- Lower half of a desktop robot's forearm. It holds the motor that rolls the head ±90°.
- Datum: roll axis, z = 0 at the elbow's upper face (Ø33), which stands still. The neck strut lies toward -y.
- Ball bearing 15 x 21 x 4 mm on the elbow's journal, from z = 0.4 to 4.4. It must align with the motor.
- Servo 23 x 12 x 24 mm, output down, horn face at z = 3, case from z = 12 to 31. Case ends at y = 6.5 and -16.5; ears at z = 15 to 17 with holes at y = 8.5 and -18.5.
- Strut's foot closes the top at z = 32: Ø29.2 plug, two radial 1.7 mm countersunk screws at z = 29.3 on ±x. The strut is 21 mm wide with its outer face at y = -22.
- A lead with a 4.2 x 3.2 mm plug enters from +x at z = 20.
- Loads: 3.5 N sideways at z = 100; 0.23 N m stall.
- The elbow lifts it, so keep it light. 200 a year.

The servo's long end and ear reach 20.5 mm from the roll axis. A round tube over that would be about 44 mm across. Instead the housing is a Ø33 tube with a 21 mm wide bulge on the strut's side only, so the strut continues its line.

It is printed upright in ABS, which is a sixth lighter than PETG. Walls are 1.7 mm in the tube and 1.3 mm in the bulge.

The bearing sits in the lower end, where it takes the tilting load off the servo's output. Its seat is 21.4 mm wide, so the ring can settle on the motor's axis in epoxy. A shoulder behind it stops the ring.

Two posts rise under the servo's ears. Their screws are driven from the open top before the strut goes on. The lead's hole is 5.5 mm, enough for its plug, with an eased mouth.

CAD program (build123d, mm):

```python
"""Roll housing, upright on the roll axis; z = 0 here is the elbow joint's axis, 23 mm below the elbow's upper face, the brief's z = 0."""

import math
from collections import namedtuple
from build123d import *

GAP = 0.4  # between links
SLIP = 0.2  # a side, where pieces push together
BOND = 0.2  # epoxy round and under an outer ring; it sets after the horn is screwed on, so the bearing lies on its servo's axis
LEAD = 0.4  # lead-in chamfers
WALL = 1.6
THIN = 1.3
WAY = 5.5  # holes that a bus plug passes
Screw = namedtuple("Screw", "d length head_d head_h hole pilot")
SMALL_SCREW = Screw(1.7, 6, 3.2, 1.4, 2, 1.4)  # pan head, self-tapping
SHELL_SCREW = Screw(1.7, 6, 3.4, 0.85, 2, 1.4)  # countersunk, self-tapping
CASE_SHORT = 6.5
CASE_LONG = 16.5
EAR_TOP = -12
EAR_Z = -14
EAR_L = 4
EAR_HOLES = (CASE_SHORT + EAR_L / 2, -CASE_LONG - EAR_L / 2)
POST_W = 7
Bearing = namedtuple("Bearing", "bore inner outer d width")
JOINT_BEARING = Bearing(15, 16.8, 19, 21, 4)  # 6702
TUBE_D = 33  # elbow and roll housing
TUBE_BORE = TUBE_D - 2 * 1.7
ROLL_SEAM = 23
ROLL_HORN_Z = 26
ROLL_TOP = 55
ROLL_SCREW_Z = 52.3
STRUT_W = 21
STRUT_OUT = 22
STRUT_R = 4
BULGE_Z = 26
ROLL_WAY_Z = 43
CUT = Mode.SUBTRACT


def rod(d, z0, z1, mode=Mode.ADD):
    with Locations((0, 0, (z0 + z1) / 2)):
        Cylinder(d / 2, abs(z1 - z0), mode=mode)


def cone(d0, d1, z0, z1, mode=Mode.ADD):
    with Locations((0, 0, (z0 + z1) / 2)):
        Cone(*((d0 / 2, d1 / 2) if z1 > z0 else (d1 / 2, d0 / 2)), abs(z1 - z0), mode=mode)


def bar(xs, ys, zs, mode=Mode.ADD):
    with Locations(tuple(sum(span) / 2 for span in (xs, ys, zs))):
        Box(*(abs(b - a) for a, b in (xs, ys, zs)), mode=mode)


def across(width, middle=0):
    return middle - width / 2, middle + width / 2


def bore(d, mouth, floor):
    """A round seat with a lead-in at its mouth."""
    rod(d, mouth, floor, CUT)
    cone(d + 2 * LEAD, d, mouth, mouth + math.copysign(LEAD, floor - mouth), CUT)


def spigot(d, root, end):
    """A round pilot with a lead-in at its end."""
    bevel = end - math.copysign(LEAD, end - root)
    rod(d, root, bevel)
    cone(d, d - 2 * LEAD, bevel, end)


def countersink(through):
    rod(SHELL_SCREW.hole, 0, -through, CUT)
    cone(SHELL_SCREW.head_d + SLIP, SHELL_SCREW.d, 0, -SHELL_SCREW.head_h - SLIP / 2, CUT)


def pilot_hole(screw):
    rod(screw.pilot, 0, -screw.length - 0.6, CUT)


def bearing_seat(mouth, depth):
    """Seat that a 6702 is bonded into, and the bore behind its shoulder; the mouth faces +z."""
    bore(JOINT_BEARING.d + 2 * BOND, mouth, mouth - JOINT_BEARING.width - BOND)
    rod(JOINT_BEARING.outer, mouth, mouth - depth, CUT)


def frame(origin, x_dir, z_dir):
    return Location(Plane(origin, x_dir, z_dir))


def radial(d, z, angles):
    return [Rot(0, 0, angle) * frame((d / 2, 0, z), (0, 0, 1), (1, 0, 0)) for angle in angles]


ROLL_SERVO = ROLL_HORN = frame((0, 0, ROLL_HORN_Z), (0, 1, 0), (0, 0, -1))
EARS_BACK = [Pos(x, 0, EAR_Z) * Rot(180, 0, 0) for x in EAR_HOLES]
TUBE_SCREW_ANGLES = (0, 180)
ROLL_SEATS = radial(TUBE_D, ROLL_SCREW_Z, TUBE_SCREW_ANGLES)


def forearm_section(wall):
    """The roll housing with its bulge, a wall's thickness inside its skin."""
    with BuildSketch() as section:
        Circle((TUBE_BORE if wall else TUBE_D) / 2)
        with Locations((0, wall - STRUT_OUT)):
            RectangleRounded(STRUT_W - 2 * wall, STRUT_OUT, STRUT_R - wall, align=(Align.CENTER, Align.MIN))
    return section.sketch


bottom = ROLL_SEAM + GAP
shoulder = bottom + JOINT_BEARING.width + BOND + THIN
with BuildPart() as housing:
    bar(across(STRUT_W), (-STRUT_OUT, 0), (BULGE_Z, ROLL_TOP))
    fillet(housing.edges().filter_by(lambda e: e.center().Z < ROLL_TOP and e.center().Y < 0), STRUT_R)
    spigot(TUBE_D, ROLL_TOP, bottom)
    extrude(Pos(0, 0, BULGE_Z + STRUT_R) * forearm_section(THIN), amount=ROLL_TOP, mode=CUT)
    bore(TUBE_BORE, ROLL_TOP, bottom + WALL)
    rod(JOINT_BEARING.d + 2 * (BOND + WALL), bottom, shoulder)
    with BuildPart():  # posts under the servo's ears
        bar(across(POST_W), (LEAD - STRUT_OUT, -CASE_LONG - SLIP), (BULGE_Z + STRUT_R, ROLL_HORN_Z - EAR_TOP))
        bar(across(POST_W), (CASE_SHORT + SLIP, TUBE_BORE / 2 + LEAD), (bottom + WALL, ROLL_HORN_Z - EAR_TOP))
        cone(JOINT_BEARING.outer, 2 * CASE_SHORT, shoulder, shoulder + JOINT_BEARING.outer / 2 - CASE_SHORT, CUT)
    with Locations(ROLL_SERVO):
        bearing_seat(ROLL_HORN_Z - bottom, shoulder - bottom)
    with Locations(*[ROLL_SERVO * ear for ear in EARS_BACK]):
        pilot_hole(SMALL_SCREW)
    with Locations(*radial(TUBE_D, ROLL_WAY_Z, [0])):
        bore(WAY, 0, -2 * WALL)
    with Locations(*ROLL_SEATS):
        countersink(2 * WALL)

result = housing.part
```
